This is the port side wall of an open-frame underwater vehicle of 40 kg, and also its skid and one of its two carrying grips; a gloved hand lifts 200 N there. Measure x forward from the middle thread of the deck's edge, and z up from the floor. The base plate's edge has ten M5 threads at z = 16, from x = -239 at 52 mm pitch, and 6 mm dowels at x = -213 and 203. The deck's edge has eleven at z = 218, from x = -250 at 50 mm pitch, with dowels at -225 and 225. All dowels stand out 8 mm. The float takes an M10 bolt at x = -9, z = 343. A sideways thruster blows a 94 mm jet through the wall at x = 85, z = 167. Plates may differ by 5 K when joined. We need 100 a year, for sea water.

The wall has to slide on quays, resist sea water and weigh almost nothing when submerged, so I rout it from 15 mm HDPE sheet and round both faces' edges by 3 mm. Countersunk holes keep the M5 heads flush.

Two rows of dowels in round holes would jam: 450 mm of HDPE grows about 0.45 mm for 5 K. The aft dowel of each row has a round hole and the bow one a slot of 8 × 6.1 mm, which allows ±1 mm along the row. Both are blind, 9 mm deep. The screws have only 0.25 mm of play in their holes, and at 5 K the foremost one in the deck is 0.48 mm off. So drive each row from the aft end forward: each screw then has to draw the wall over by only the 0.05 mm of one pitch.

Below the deck row two large bays leave one leaning brace. The jet leaves through the fore bay; the rail at the deck covers only its top 11 mm.

The grip is a hole 128 mm long under a rail 16 mm high. Taken as a simple beam, it sees 200 × 128 / 4 / 588 = 11 MPa, under half of the yield stress.

CAD program (CadQuery, mm):

```python
"""Port plate. x is forward and y is the height, which the brief and the sizes call z; the inner face lies at z = 0, the outer one at z = -15."""

import cadquery as cq

CLEAR = {2: 2.4, 2.5: 2.9, 3: 3.4, 4: 4.5, 5: 5.5, 6: 6.6, 8: 9, 10: 11}  # ISO 273 medium
SINK = 2.24  # head of an ISO 10642 screw, in diameters
PLATE = 15
PLATE_ROUND = 3
BASE_Z, DECK_Z = 16, 218  # the two rows of screws
DECK_ROW = [50 * i for i in range(-5, 6)]
BASE_ROW = [-239 + 52 * i for i in range(10)]
DOWEL_D = 6
DOWEL_OUT = 8
DECK_DOWELS = (-225, 225)
BASE_DOWELS = (-213, 203)
DOWEL_SLOT, DOWEL_DEEP = (8, 6.1), DOWEL_OUT + 1  # in a side plate each row's aft dowel has a round hole, and its bow dowel a slot along the row
SIDE_AFT, SIDE_BOW, SIDE_CORNER, SIDE_AFT_R = -276, 267, 38, 65
SIDE_PROW = [(SIDE_BOW, 218, 90), (228, 278, 250), (174, 333, 50)]  # x, z, radius
ARCH_X, ARCH_TOP, ARCH_R, ARCH_RAIL = -20, 357, 700, 22
GRIP_X, GRIP_TOP, GRIP_R, GRIP_RAIL = -13, 418, 330, 16
GRIP_FOOT, GRIP_HEAD, GRIP_CORNER = 99, 62, 12  # half lengths at the sill less 15, and at the top
GRIP_HOLE, GRIP_SILL, GRIP_HOLE_R = 128, 354, 21
SIDE_BOLT = (-9, 343)
SILL, LINTEL, WEB_CORNER = 232, 350, 3.5  # the upper lights; their corners take the cutter's radius
UPPER_LIGHTS = [
    [(-229, SILL), (-229, 301), (-250, 287, 24), (-250, 246, 24)],
    [(-213, SILL), (-189, SILL), (-151, LINTEL), (-213, LINTEL)],
    [(-160, 275), (-138, 275), (-149, 305)],
    [(-175, SILL), (-122, SILL), (-133, 260), (-165, 260)],
    [(-104, SILL), (-86, SILL), (-83, 245), (-38, 245), (-38, LINTEL), (-149, LINTEL)],
    [(-24, SILL), (35, SILL), (2, 325, 14), (-24, 325, 14)],
    [(44, 246), (82, LINTEL), (9, LINTEL)],
    [(53, SILL), (143, SILL), (102, LINTEL), (98, LINTEL)],
    [(152, 246), (174, 305), (152, 316, 50), (128, 320)],
    [(163, SILL), (222, SILL, 13), (185, 290)],
]
BAY_AFT, BAY_BOW, BAY_SILL, BAY_TOP, BAY_CORNER = -249, 242, 32, 203, 22
BRACE_FOOT, BRACE_HEAD, BRACE_W = 56, -23, 23


def outline(corners):
    """A polygon; a third number rounds that corner."""
    points = [cq.Vector(c[0], c[1], 0) for c in corners]
    face = cq.Face.makeFromWires(cq.Wire.makePolygon(points, close=True))
    for x, y, size in (c for c in corners if len(c) > 2):
        spot = cq.Vector(x, y, 0)
        corner = min(face.Vertices(), key=lambda v: (v.Center() - spot).Length)
        face = face.fillet2D(size, [corner])
    return face


def disc(x, top, r, rail=0):
    """A round face whose rim passes rail below the given top."""
    return cq.Face.makeFromWires(cq.Wire.makeCircle(r - rail, cq.Vector(x, top - r, 0), cq.Vector(0, 0, 1)))


def sharp(face):
    """The corners of a face that are not yet blended."""

    def turn(corner):
        at = corner.Center()
        ways = []
        for e in face.Edges():
            if (e.startPoint() - at).Length < 1e-4:
                ways.append(e.tangentAt(0))
            elif (e.endPoint() - at).Length < 1e-4:
                ways.append(e.tangentAt(1))
        return ways[0].cross(ways[1]).Length

    return [v for v in face.Vertices() if turn(v) > 0.02]


SIDE_SCREWS = [(x, DECK_Z) for x in DECK_ROW] + [(x, BASE_Z) for x in BASE_ROW]
SIDE_PINS, SIDE_SLOTS = [[(base, BASE_Z), (deck, DECK_Z)] for base, deck in zip(BASE_DOWELS, DECK_DOWELS)]  # aft, bow


def side_outline():
    (x0, z0, _), (x1, z1, _) = SIDE_PROW[1:]
    beyond = (2 * x1 - x0, 2 * z1 - z0)
    side = outline([(SIDE_AFT, 0, SIDE_CORNER), (SIDE_BOW, 0, SIDE_CORNER), *SIDE_PROW[:2], beyond, (SIDE_AFT, beyond[1])])
    side = side.intersect(disc(ARCH_X, ARCH_TOP, ARCH_R)).Faces()[0]
    aft = min(sharp(side), key=lambda v: v.Center().x)
    side = side.fillet2D(SIDE_AFT_R, [aft])
    side = side.fillet2D(SIDE_PROW[2][2], sharp(side))
    grip = outline([
        (GRIP_X - GRIP_FOOT, GRIP_SILL - PLATE),
        (GRIP_X + GRIP_FOOT, GRIP_SILL - PLATE),
        (GRIP_X + GRIP_HEAD, GRIP_TOP + 1),
        (GRIP_X - GRIP_HEAD, GRIP_TOP + 1),
    ])
    grip = grip.intersect(disc(GRIP_X, GRIP_TOP, GRIP_R)).Faces()[0]
    side = side.fuse(grip).clean().Faces()[0]
    return side.fillet2D(GRIP_CORNER, sharp(side))


def side_lights():
    arch = disc(ARCH_X, ARCH_TOP, ARCH_R, ARCH_RAIL)
    lights = [outline(corners).intersect(arch).Faces()[0] for corners in UPPER_LIGHTS]
    for x, s in ((BAY_AFT, -1), (BAY_BOW, 1)):
        lights.append(outline([(x, BAY_SILL, BAY_CORNER), (BRACE_FOOT + s * BRACE_W / 2, BAY_SILL), (BRACE_HEAD + s * BRACE_W / 2, BAY_TOP), (x, BAY_TOP, BAY_CORNER)]))
    lights = [light.fillet2D(WEB_CORNER, sharp(light)) for light in lights]

    left, right = GRIP_X - GRIP_HOLE / 2, GRIP_X + GRIP_HOLE / 2
    hand = outline([(left, GRIP_SILL), (right, GRIP_SILL), (right, GRIP_SILL + GRIP_HOLE), (left, GRIP_SILL + GRIP_HOLE)])
    hand = hand.intersect(disc(GRIP_X, GRIP_TOP, GRIP_R, GRIP_RAIL)).Faces()[0]
    return lights + [hand.fillet2D(GRIP_HOLE_R, hand.Vertices())]


def side_blank():
    lights = [light.outerWire() for light in side_lights()]
    blank = cq.Solid.extrudeLinear(side_outline().outerWire(), lights, cq.Vector(0, 0, PLATE))
    return cq.Workplane(obj=blank).faces("|Z").edges().fillet(PLATE_ROUND)


def dowel_holes():
    """Blind holes up from z = 0, with the drill's point."""
    drill = (
        cq.Workplane("XZ")
        .polyline([(0, 0), (DOWEL_D / 2, 0), (DOWEL_D / 2, DOWEL_DEEP), (0, DOWEL_DEEP + 0.3 * DOWEL_D)])
        .close()
        .revolve(360, (0, 0, 0), (0, 1, 0))
        .val()
    )
    return cq.Workplane("XY").pushPoints(SIDE_PINS).eachpoint(lambda loc: drill.moved(loc))


def dowel_slots():
    return cq.Workplane("XY").pushPoints(SIDE_SLOTS).slot2D(*DOWEL_SLOT).extrude(DOWEL_DEEP)


def make_starboard_plate():
    return (
        side_blank()
        .copyWorkplane(cq.Workplane("XY", origin=(0, 0, PLATE)))
        .pushPoints(SIDE_SCREWS)
        .cskHole(CLEAR[5], SINK * 5, 90)
        .copyWorkplane(cq.Workplane("XY", origin=(0, 0, PLATE)))
        .pushPoints([SIDE_BOLT])
        .hole(CLEAR[10])
        .cut(dowel_holes())
        .cut(dowel_slots())
    )


result = make_starboard_plate().mirror("XY")
```
